- Uppermost ledge of a three-ledge guard round a vehicle's nose. Datum: centre line x, nose face y (rearward positive), floor z, in mm.
- It rests at z 185 on an upright plate (x ±240, y -10 to 0) and on two posts, 15 x 35, centred at (±370.5, 125.5).
- Below it stands a safety scanner, its top at z 176 and its front at y -85. The scanner looks forward under the ledge and must be shielded from above.
- The body's nose is flat out to x ±282, then runs at 45° to x ±360. The guard bolts on from the front as one piece.
- The lowest ledge takes the hard knocks. It reaches y -95 and x ±392, and nothing may stand out past it.
- Cartons and legs brush along this one. 100 a year.

This ledge is a roof for the scanner and a rail for cartons, while the hard knocks land lower down. Plate of 5 mm S235 is enough and weighs about 3 kg.

- It is one flat ring, open at the back, laser cut and welded to the upright plate and the posts. In one piece it ties both posts to the front.
- Its front edge is at y -95, 10 mm ahead of the scanner; its underside is 9 mm above it.
- The inner edge follows the body 2 mm away, so the guard slides on from the front without scraping paint.
- The arms are 30 mm wide beside the body and end at y 146, 3 mm past the posts, which leaves room for a weld behind them.
- The front corners are cut at 45°, 90 mm each way, so cartons slide off. The cut runs into the front edge with a 110 mm radius and into the side with 4 mm. Both faces' edges are chamfered 0.4 mm before powder coating; the program draws them square.

The part in build123d (millimetres):

```python
"""Top tier: x and y as in the brief, but z = 0 is its underside, 185 above the floor."""

import math
from build123d import *

HALF = 360
TOWER = 412
CHAMFER = 78
CREASE_R = 40
BUMPER_HALF, BUMPER_FRONT, BUMPER_REAR, BUMPER_CHAMFER, BUMPER_R, BUMPER_GAP = 392, -95, 146, 90, 110, 2
TIER_T = 5
ROOT2 = math.sqrt(2)
NOSE = HALF - CHAMFER  # half width of the flat front
Z = Vector(0, 0, 1)


def nose_corners(inset, rear):
    half, front = HALF - inset, NOSE - inset * (ROOT2 - 1)
    side = inset + half - front
    return [(-front, inset), (front, inset), (half, side), (half, rear), (-half, rear), (-half, side)]


def nose_plan(inset, rear=TOWER):
    """The tower seen from above, drawn in by inset, with its four creases rounded."""
    with BuildSketch() as plan:
        Polygon(*nose_corners(inset, rear), align=None)
        fillet(plan.vertices().filter_by(lambda v: v.Y < rear - 1), CREASE_R - inset)
    return plan.sketch


def tier_plan():
    """The outline that all three bumper tiers share, less the body."""
    body, front = nose_plan(-BUMPER_GAP), BUMPER_HALF - BUMPER_CHAMFER
    with BuildSketch() as plan:
        knee = BUMPER_FRONT + BUMPER_CHAMFER
        Polygon((-front, BUMPER_FRONT), (front, BUMPER_FRONT), (BUMPER_HALF, knee), (BUMPER_HALF, BUMPER_REAR), (-BUMPER_HALF, BUMPER_REAR), (-BUMPER_HALF, knee), align=None)
        fillet(plan.vertices().group_by(Axis.Y)[0], BUMPER_R)
        fillet(plan.vertices().filter_by(lambda v: abs(v.X) > BUMPER_HALF - 1), 4)
        add(body, mode=Mode.SUBTRACT)
    return plan.sketch


plan = tier_plan()
with BuildPart() as tier:
    extrude(plan, TIER_T, dir=Z)

result = tier.part
```
